A gearmotor steps our tool disc by one station with each half turn of its output shaft. This part, on the shaft's free end, tells two inductive M12 sensors where the shaft is.

Measured from the shaft's shoulder: the end is Ø15 and 36.5 mm long, with a 5 mm key and an M8 thread in its end face. The sensors look at the axis from the same side, 12 mm and 33 mm from the shoulder, their faces 57.9 mm from the axis. At every other station the key stands 70° anticlockwise from them, seen from the shaft's end.

The first sensor counts stations and wants a long signal. The second confirms the position. It must signal only while the disc is locked, within 7.5° of the station. Loads are slight; we build 300 a year.

Two signals a turn mean two targets opposite each other, so each sensor gets a straight bar across the hub. Inductive sensors see steel best, and S235 flat bar is easily milled to this shape.

Both bars end at radius 57, which leaves a 0.9 mm gap. The counting bar is 46 mm wide for a long signal. The position bar is 24 mm wide, but its ends keep only a 6 mm land and then fall away at 25°. With the shaft 7.5° off station, the gap on the sensor's axis has grown to about 2.4 mm. A sensor with a rated range of 4 mm would still signal there, so this one must be a 2 mm type. The switching point should be checked with the chosen sensor.

The hub is Ø56 and 37 mm long, 0.5 mm longer than the shaft's end, so a washer and the M8 screw clamp it against the shoulder. The keyway sets the bars 70° from the key. Where the bars meet the hub, the corners are rounded 9 mm.

CAD program (build123d, mm):

```python
"""Index dog, about the shaft's axis: the shaft's shoulder is at z = -73, its end lies toward -z, and its key on +x."""

from functools import cache
from math import cos, radians, sin
from build123d import *

UP = (0, 0, 1)
DOWN = (0, 0, -1)
RIGHT = (1, 0, 0)
BACK = (0, 1, 0)
ORIGIN, CUT = (0, 0, 0), Mode.SUBTRACT


def polar(r, angle, centre=(0, 0)):
    return centre[0] + r * cos(radians(angle)), centre[1] + r * sin(radians(angle))


KEYS = {15: (5, 5, 3, 2.3), 28: (8, 7, 4, 3.3), 30: (8, 7, 4, 3.3), 45: (14, 9, 5.5, 3.8)}  # DIN 6885: width, height, depth in shaft, in hub
INDEX_ANGLE = 160
INDEX_HUB_D = 56
INDEX_DOG_SEAT = 15
INDEX_DOG_BARS = [((-92, -78), 46), ((-110, -92), 24)]
INDEX_DOG_LAND, INDEX_DOG_BEVEL = 6, 25  # the narrow bar's ends fall away by so many degrees, so that its sensor signals in the dwell only
INDEX_DOG_Y = (-110, -73)
INDEX_DOG_R = 57


def facing(at, way):
    """A place whose z axis points this way."""
    return Plane(at, x_dir=RIGHT if abs(way[0]) < 1e-6 else BACK if abs(way[1]) < 1e-6 else UP, z_dir=way).location


def facings(points, way):
    """Places at these points; way is one for all, or a list with one for each."""
    return Locations(*map(facing, points, way if isinstance(way, list) else [way] * len(points)))


def outline(*points, mode=Mode.ADD):
    turning = sum(a[0] * b[1] - b[0] * a[1] for a, b in zip(points, points[1:] + points[:1]))
    Polygon(*(points if turning > 0 else points[::-1]), align=None, mode=mode)


def block(x, y, z, mode=Mode.ADD):
    with Locations((sum(x) / 2, sum(y) / 2, sum(z) / 2)):
        Box(x[1] - x[0], y[1] - y[0], z[1] - z[0], mode=mode)


def bosses(points, way, d, length, mode=Mode.ADD):
    with facings(points, way):
        Cylinder(d / 2, length, align=(Align.CENTER, Align.CENTER, Align.MIN), mode=mode)


def holes(points, way, d, depth):
    bosses(points, way, d, depth, CUT)


def turned(profile, points=(ORIGIN,), way=UP, mode=Mode.ADD):
    """Revolves (radius, height) corners, with an edge radius as third number, about an axis at each point."""
    with BuildPart(mode=Mode.PRIVATE) as round_body:
        with BuildSketch(Plane.XZ) as section:
            outline(*[p[:2] for p in profile])
            for r, z, radius in (p for p in profile if len(p) == 3):
                fillet(section.vertices().sort_by_distance((r, z, 0))[0], radius)
        revolve(axis=Axis.Z)
    with facings(points, way):
        add(round_body.part, mode=mode)


def steps(start, *lengths, bore=0, lead=0, edge=0):
    """The profile of a stepped round: (diameter, end) after (diameter, end), with a lead-in at both ends and a chamfer on each shoulder's edge."""
    profile = []
    for d, end in lengths:
        profile += [(d / 2, profile[-1][1] if profile else start), (d / 2, end)]
    (r0, z0), (r1, z1) = profile[0], profile[-1]
    for k in range(len(profile) - 3, 0, -2):
        (before, z), (after, _) = profile[k:k + 2]
        if edge and after - before >= 2 * edge:
            profile[k + 1:k + 2] = [(after - edge, z), (after, z + edge)]
        elif edge and before - after >= 2 * edge:
            profile[k:k + 1] = [(before, z - edge), (before - edge, z)]
    if lead:
        profile = [(r0 - lead, z0), (r0, z0 + lead), *profile[1:-1], (r1, z1 - lead), (r1 - lead, z1)]
    return [(bore / 2, z0), *profile, (bore / 2, z1)]


def lead_in(points, way, d, size=1):
    """The chamfer at a bore's mouth."""
    turned([(0, 0), (d / 2 + size, 0), (d / 2, size), (0, size)], points, way, CUT)


def keyed_bore(d, z, lead=1):
    width, _, _, depth = KEYS[d]
    holes([(0, 0, z[0])], UP, d, z[1] - z[0])
    if lead:
        lead_in([(0, 0, end) for end in z], [UP, DOWN], d, lead)
    block((0, d / 2 + depth), (-width / 2, width / 2), z, CUT)


@cache
def make_index_dog():  # a wide bar for the count sensor, a narrow one for the position sensor
    front, back = INDEX_DOG_Y
    with BuildPart() as dog:
        turned(steps(front, (INDEX_HUB_D, back)))
        for y, width in INDEX_DOG_BARS:
            with BuildSketch(Plane.XY.offset(y[0])) as bar:
                Circle(INDEX_DOG_R)
                Rectangle(width, 3 * INDEX_DOG_R, rotation=INDEX_ANGLE - 180, mode=Mode.INTERSECT)
                Circle(INDEX_HUB_D / 2)
                fillet(bar.edges().filter_by(GeomType.LINE).vertices().sort_by_distance((0, 0, y[0]))[:4], 9)
            extrude(amount=y[1] - y[0])
        with BuildSketch(Plane.XY.offset(front)):
            with PolarLocations(INDEX_DOG_R, 2, INDEX_ANGLE - 90):
                for side in (1, -1):
                    edge = (0, side * INDEX_DOG_LAND / 2)
                    foot = polar(width / 2, side * (90 + INDEX_DOG_BEVEL), edge)
                    outline(edge, foot, (0, foot[1]))
        extrude(amount=y[1] - y[0], mode=CUT)
        keyed_bore(INDEX_DOG_SEAT, INDEX_DOG_Y, lead=0)
    return dog.part


result = make_index_dog()
```
